The trimming spindle hangs from the robot's tool face on a bracket: an aluminium top plate on the tool face, an aluminium foot plate for the spindle, and a cheek on each side to join them. Design the cheek; one shape serves both sides.

Origin: tool face and tool axis, with the arm's forward direction as length.
- The top plate's back is at 12.7 mm. It spans from 64 mm below the axis to 86 mm above.
- The foot plate's back crosses the axis at 279.5 mm and leans 24° forward going up. It spans from 69 mm below to 89 mm above.
- An aluminium hose-guide plate, 8 mm thick, hangs under both cheeks at 53 mm. Its straight top edge is 60 mm below the axis.

The spindle weighs 17 kg, centred about 305 mm out. Cutting must not make it chatter, and every gram comes off the robot's payload. 2,000 a year.

Stiffness for little weight points to a deep, flat plate with its middle cut out. I laser it from 12.7 mm 6061-T6 and weld it to its neighbours; paint follows.

The cheek is 142 mm deep, from 60 mm below the axis to 82 mm above, so both end plates stand past it and leave a ledge for the fillets. One end is square and the other follows the foot's 24°. That makes it 240 mm long at the bottom and 303 mm at the top. The straight lower edge takes the hose guide.

Four windows save about 0.6 kg a cheek. They leave 13 to 20 mm along the edges and between them, and about 36 mm at the foot. Window corners have 6 mm radii.

The spindle's weight bends the pair with 170 × 0.305 = 52 N m. Over roughly 125 mm between the outer strips, that is about 200 N in each, or 1 MPa. The windows have no diagonals, so the strips also bend as they carry the weight across, 85 N a cheek. Beside the foot the lower strip takes about 47 N of it over 88 mm: 47 N × 44 mm on a section of 12.7 × 18 mm adds 3 MPa. Even softened by the welds, 6061 bears many times the sum.

The model, in build123d:

```python
"""Bracket side, lying flat: x runs forward, with the tool face at x = 175, and y runs up from the tool axis."""

from math import acos, cos, radians, tan
from build123d import *

FLANGE_X = 175
BRACKET_T = 12.7
SPINDLE_NOSE = (542, 30)
SPINDLE_TILT = 24
SPINDLE_SIDE = 110
SPINDLE_FOOT, BRACKET_Z = (-138, 34), (-60, 82)
BRACKET_WINDOWS = [[(206, 20), (288, 20), (288, 66), (206, 65)], [(308, 20), (424, 20), (446, 69), (308, 67)],
                   [(206, -42), (288, -42), (288, 0), (206, 0)], [(308, -42), (396, -42), (415, 0), (308, 0)]]
X, Y, Z = Vector(1, 0, 0), Vector(0, 1, 0), Vector(0, 0, 1)


def frame(at, z, x=None):
    return Plane(at, x_dir=x or (Y if abs(Vector(z).X) > 0.9 else X), z_dir=z).location


def outline(corners, radius, inset=0):
    """A polygon with rounded corners, its sides moved inward by inset."""
    points = [Vector(c[0], c[1]) for c in corners]
    sense = 1 if sum(a.cross(b).Z for a, b in zip(points, points[1:] + points[:1])) > 0 else -1
    arcs = []
    for k, point in enumerate(points):
        before, after = (point - points[k - 1]).normalized(), (points[(k + 1) % len(points)] - point).normalized()
        half, convex = acos(before.dot(after)) / 2, sense * (1 if before.cross(after).Z > 0 else -1)
        r = max((corners[k][2] if len(corners[k]) > 2 else radius) - convex * inset, 2)
        inward = (after - before).normalized()
        corner = point + inward * (convex * inset / cos(half))
        arcs.append((corner - before * (r * tan(half)), corner + inward * (r / cos(half) - r), corner + after * (r * tan(half))))
    edges = [e for k, arc in enumerate(arcs) for e in (Edge.make_line(arcs[k - 1][2], arc[0]), Edge.make_three_point_arc(*arc))]
    return Face(Wire(edges))


def machine(features):
    """Cuts seats, faces and holes from the part that is being built."""
    for feature in features:
        add(feature.cutters(), mode=Mode.SUBTRACT)


SPINDLE = Pos(SPINDLE_NOSE[0], 0, SPINDLE_NOSE[1]) * Rot(0, SPINDLE_TILT, 0)
SPINDLE_PAD = SPINDLE * frame((-SPINDLE_SIDE / 2, 0, sum(SPINDLE_FOOT) / 2), -X, Z)


def plate(corners, radius, thickness, holes=(), windows=(), features=()):
    """A cut plate: its outline, round holes as (diameter, centres), windows, then drilled holes."""
    with BuildPart() as piece:
        with BuildSketch():
            add(outline(corners, radius))
            for window in windows:
                add(outline(window, 6), mode=Mode.SUBTRACT)
            for d, points in holes:
                with Locations(*points):
                    Circle(d / 2, mode=Mode.SUBTRACT)
        extrude(amount=thickness, dir=Z)
        machine(features)
    return piece.part


top, foot = FLANGE_X + BRACKET_T, (SPINDLE_PAD * Pos(0, 0, BRACKET_T)).position
slanted = [(foot.X + (z - foot.Z) * tan(radians(SPINDLE_TILT)), z) for z in BRACKET_Z]

result = plate([(top, BRACKET_Z[0]), *slanted, (top, BRACKET_Z[1])], 2, BRACKET_T, windows=BRACKET_WINDOWS)
```
